A wide-angle camera in the robot's lower front watches the floor from behind a 3 mm plastic panel. We need the ring that frames it from outside and clamps panel and camera together.

Take the panel's outer face, at the centre of its 41 mm hole, as datum. The camera's barrel is 40 mm across and stands 10 mm proud; the glass begins at that height. It sees 190 degrees, so its view dips 5 degrees behind its own plane, and the ring must stay out of it. Behind the panel lies the camera's 2 mm flange. Four 3.4 mm holes on a 52 mm circle run through flange and panel. Nobody should be able to undo the camera from outside. The ring gets knocks from boxes and shoes, but no steady load. Twenty a year, used indoors.

The view decides the height. At the ring's edge, 33 mm from the axis, it has sunk by 33 × tan 5° = 2.9 mm, to 7.1 mm above the panel. A ring 6 mm high stays below it.

It is turned from 6061 bar and anodised, since a round piece in this number needs no tooling. The bore is 41 mm, like the panel's hole, so the barrel has 0.5 mm all round. At 66 mm outside, the ring covers the screw circle with 5.5 mm of metal beyond each thread. Both upper edges are bevelled by 2 mm, so that a shoe slides off.

Four M3 threads go right through on the 52 mm circle. The screws come from behind: a 10 mm screw passes 2 mm of flange and 3 mm of panel, and has 5 mm left for the ring. No head shows in front.

The model, in build123d:

```python
"""Fisheye bezel."""

import math
from build123d import *

def circle_of(diameter, count, first=45):
    angles = [math.radians(first + 360 * k / count) for k in range(count)]
    return [(diameter / 2 * math.cos(a), diameter / 2 * math.sin(a)) for a in angles]


FISHEYE_BEZEL = (66, 6)
FISHEYE_D = 40
FISHEYE_HOLES = circle_of(52, 4)
CUT = Mode.SUBTRACT
LOW = (Align.CENTER, Align.CENTER, Align.MIN)


def rounds(d, z0, z1, at=((0, 0),), on=Location(), mode=Mode.ADD):
    """Round bosses, or holes, from z0 to z1 above the face "on"."""
    with Locations(*[on * Pos(x, y, min(z0, z1)) for x, y in at]):
        Cylinder(d / 2, abs(z1 - z0), align=LOW, mode=mode)


def holes(d, z0, z1, at=((0, 0),), on=Location()):
    rounds(d, z0, z1, at, on, CUT)


def outline(points, radius=0, on=Plane.XY):
    """A sketch of a polygon with rounded corners."""
    turning = sum(a[0] * b[1] - b[0] * a[1] for a, b in zip(points, [*points[1:], points[0]]))
    with BuildSketch(on) as sketch:
        Polygon(*(points if turning > 0 else points[::-1]), align=None)
        if radius:
            fillet(sketch.vertices(), radius)
    return sketch.sketch


def turned(points):
    """Revolves a half section of (diameter, z) about the z axis."""
    revolve(outline([(d / 2, z) for d, z in points], on=Plane.XZ), Axis.Z)


d, high = FISHEYE_BEZEL
with BuildPart() as bezel:
    turned([(FISHEYE_D + 1, 0), (d, 0), (d, high - 2), (d - 4, high), (FISHEYE_D + 5, high), (FISHEYE_D + 1, high - 2)])
    holes(3, 0, high, FISHEYE_HOLES)

result = bezel.part
```
